We need a fixed tube that leads eight cables and hoses, a bundle 48 mm across, up through the hollow first axis of a robot. The turret turns round it, 170° each way at up to 28 rpm, and the gear room outside it holds grease.

Datum is the seat on the underside of the base's deck, Z 0, upward positive. The seat is 92 mm across and sunk 2 mm into the deck. The deck has a 55 H7 bore, an O-ring round its mouth and four M5 threads on a 74 mm circle. A gear with a 59 mm bore turns round the tube up to Z 127. A lip seal for a 55 mm shaft runs on it from Z 128.5 to 136.5. The turret's rubber cable clamp starts at Z 151. Bought plastic bushes guard both mouths: the upper one stretches over the rim and adds 3 mm, and the lower one plugs into a 54 mm counterbore. 400 a year.

A seal has to run on the outside and cables have to twist on the inside, so both surfaces must be round and smooth. That makes it a turned piece, in mild steel with electroless nickel. Zinc is too soft for the seal: the lip wears through it into the mild steel, and grease then gets to the cables. A lip wants a track of about 45 HRC, which is some 450 HV; the nickel, 0.025 mm all over, has about 500 HV. Under it the seal's track, Z 127 to 138, is plunge-ground without lead to Ra 0.2 to 0.8. The steel is 54.91 mm there, which makes 54.96 mm over the nickel.

The outside is 54.96 mm, which slides into the deck's bore and leaves 2 mm all round inside the gear. With the 50 mm bore the wall is 2.5 mm. The tube ends at Z 146, 9.5 mm above the seal. With its bush it reaches Z 149, 2 mm short of the turning cable clamp.

The flange at the foot is 90 mm across and 6 mm thick. It covers the O-ring and takes the four screws from below, so the tube can go in after the turret is on. The seal's lip points down at the tube, and the rim's 0.5 mm chamfer is too short to open it; about 2 mm is usual. With the bore's own chamfer, that would leave the 2.5 mm wall a sharp edge. So the tube goes in behind a greased plug in its mouth, which covers the rim, tapers from 54.9 to 50 mm and is then lifted out at the top. A counterbore, 54 mm wide and 5 mm deep, holds the lower bush.

CAD program (FreeCAD, mm):

```python
"""Cable tube. Z is measured from the floor here: the deck's seat, the brief's Z 0, lies at Z 147."""

import math
import FreeCAD as App
import Part
from FreeCAD import Vector

LEAD = 0.5  # lead-in chamfer
SLIP = 0.04  # a pilot is so much under its H7 bore
CLEAR = {3: 3.4, 4: 4.5, 5: 5.5, 6: 6.6, 8: 9, 10: 11, 12: 13.5, 16: 18}


def polar(r, angle):
    return r * math.cos(math.radians(angle)), r * math.sin(math.radians(angle))


def ring(d, count, start=0):
    return [polar(d / 2, start + 360 * k / count) for k in range(count)]


BUNDLE_D = 50  # the way for the bundle, which is 48 across
TUBE_D, TUBE_BORE, TUBE_FLANGE_Z, TUBE_TOP, TUBE_SCREWS = 55, BUNDLE_D, 147, 293, ring(74, 4, 45)
TUBE_START = TUBE_FLANGE_Z - 6
FLANGE_R = 90 / 2
TUBE_R = (TUBE_D - SLIP) / 2
BORE_R = TUBE_BORE / 2
RELIEF_R, RELIEF_Z = (TUBE_BORE + 4) / 2, TUBE_FLANGE_Z - 1

# Sizes are over 0.025 of electroless nickel; under it the seal's track, 274 to 285, is plunge-ground without lead to Ra 0.2 to 0.8
outside = [
    (TUBE_R - LEAD, TUBE_TOP),
    (TUBE_R, TUBE_TOP - LEAD),
    (TUBE_R, TUBE_FLANGE_Z),
    (FLANGE_R - LEAD, TUBE_FLANGE_Z),
    (FLANGE_R, TUBE_FLANGE_Z - LEAD),
    (FLANGE_R, TUBE_START + LEAD),
    (FLANGE_R - LEAD, TUBE_START),
]
bore = [
    (RELIEF_R + LEAD, TUBE_START),
    (RELIEF_R, TUBE_START + LEAD),
    (RELIEF_R, RELIEF_Z),
    (BORE_R + LEAD, RELIEF_Z),
    (BORE_R, RELIEF_Z + LEAD),
    (BORE_R, TUBE_TOP - LEAD),
    (BORE_R + LEAD, TUBE_TOP),
]
points = [Vector(r, 0, z) for r, z in outside + bore]
section = Part.Face(Part.makePolygon(points + points[:1]))
tube = section.revolve(Vector(0, 0, 0), Vector(0, 0, 1), 360)

# flange screws
holes = [Part.makeCylinder(CLEAR[5] / 2, 6 + 2 * 0.5, Vector(x, y, TUBE_START - 0.5)) for x, y in TUBE_SCREWS]

result = tube.cut(holes)
Part.show(result)
```
